- Carries and drives the line drum of a drone's parcel winch at 250 rpm.
- Positions along the shaft, in mm from the line's exit:
  - bearings, 8 bore and 5 wide, from -59 and from 53, in fixed plates
  - drum's hub, bore 10, from -53 to -40, held by a 3 mm cross pin at -48; the drum has no other support
  - motor coupling, bore 8, reaching in to -62, with an M4 set screw at -66.5
  - gear, bore 8, from 59 to 72, with an M3 set screw at 63
  - encoder magnet, 6 diameter x 2.5, on the axis at the front end; its circuit board is at 75.5
- Torque up to 1.7 N m; the line pulls the drum sideways with up to 52 N, anywhere from -40 to 40.
- Gear and coupling must slide on after the bearings, and come off for service.
- Every gram flies. 150 a year.

Weight points to aluminium, and the small journals to a strong one: 7075-T6, turned at each end from 10 mm ground bar. At an 8 mm journal, 1.7 N m gives 16T/πd³ = 17 MPa. With the line at 40, its pull bends the shaft beside the drum's hub with 45 N x 95 mm = 4.3 N m, or 44 MPa. The flats and the pin's hole may raise these two or three times, still far below this alloy's yield of about 500 MPa, so steel would only add mass.

Between the bearings the shaft stays about 10 mm thick, and its shoulders set the end play at 0.1 mm a side. The journals are 8.005 mm for a light press in the inner rings. Beyond them the ends drop to 7.96 mm, so that gear and coupling slide on by hand.

Set screws would raise burrs on a round shaft and lock the parts on. Each bears on a flat 6 mm long, 3.5 mm from the axis.

The drum's seat is 9.96 mm, and a reamed 2.98 mm hole takes its pin with a press. A pocket in the front end, 6.1 mm across and 1.5 mm deep, centres the magnet and leaves 2.5 mm to the board. Overall length is 145 mm.

The part in CadQuery (millimetres):

```python
"""Spool shaft."""

import cadquery as cq

TIGHT = 0.005
DRUM_X = (-41, 46)
CHEEK_T = 2
SPOOL_PIN_X = -48
PIN_HOLE = 2.98
GEAR_HUB = (20, 8)
GEAR_X = 59
SCREW_D = 10
JOURNAL_D = 8
END_PLAY = 0.1
SLIP = 0.04
FLAT, FLAT_W, GEAR_SCREW_X = 3.5, 6, GEAR_X + GEAR_HUB[1] / 2  # the set screws bear on flats, this far from the axis
PLATE_XS = (-59, 53)
END_T = 5
SHAFT_X, SHOULDER_XS, ENCODER_MAGNET = (-73, 72), (PLATE_XS[0] + END_T + END_PLAY, PLATE_XS[1] - END_PLAY), (6, 2.5, 1.5)  # the magnet's diameter, its height, and the depth of its seat
COUPLER_X = -87
COUPLER_SCREWS = (4.5, 20.5)


def half_section(points):
    """The sketch of a turned piece from (diameter, z) pairs."""
    return cq.Workplane("XZ").polyline([(d / 2, z) for d, z in points]).close()


SPOOL_ENDS = (DRUM_X[0] - CHEEK_T, DRUM_X[1] + CHEEK_T)
SPOOL_WEB_Z = SPOOL_ENDS[0] + 3


def shaft_end(way, end):
    """From a shoulder of a winch shaft outward: the journal, the slip seat of a gear or coupling, the chamfer."""
    shoulder, tight = SHOULDER_XS[way > 0], JOURNAL_D + TIGHT
    slip = JOURNAL_D - SLIP
    past = shoulder + way * (END_T + 0.4)
    return [(tight, shoulder), (tight, past), (slip, past + way * 0.3), (slip, end - way * 0.5), (slip - 1, end)]


SPOOL_SEAT = [(SCREW_D, SPOOL_WEB_Z + 1.3), (SCREW_D - SLIP, SPOOL_WEB_Z + 1), (SCREW_D - SLIP, SHOULDER_XS[0] + 0.3), (SCREW_D - SLIP - 0.6, SHOULDER_XS[0])]
SPOOL_FLATS = (COUPLER_X + COUPLER_SCREWS[1], GEAR_SCREW_X)


def flat(z, length=FLAT_W):
    return cq.Workplane("XY", origin=(0, FLAT, z)).box(2 * SCREW_D, SCREW_D - FLAT, length, centered=(True, False, True))


profile = [
    (0, SHAFT_X[0]),
    *(SPOOL_SEAT + shaft_end(-1, SHAFT_X[0]))[::-1],
    (SCREW_D, SHOULDER_XS[1]),
    *shaft_end(1, SHAFT_X[1]),
    (0, SHAFT_X[1]),
]
magnet_seat = cq.Workplane("XY", origin=(0, 0, SHAFT_X[1])).circle((ENCODER_MAGNET[0] + 0.1) / 2).extrude(-ENCODER_MAGNET[2])
pin_hole = cq.Workplane("XZ", origin=(0, 0, SPOOL_PIN_X)).circle(PIN_HOLE / 2).extrude(10, both=True)

shaft = half_section(profile).revolve(360, (0, 0, 0), (0, 1, 0)).cut(magnet_seat).cut(pin_hole)
for z in SPOOL_FLATS:
    shaft = shaft.cut(flat(z))

result = shaft
```
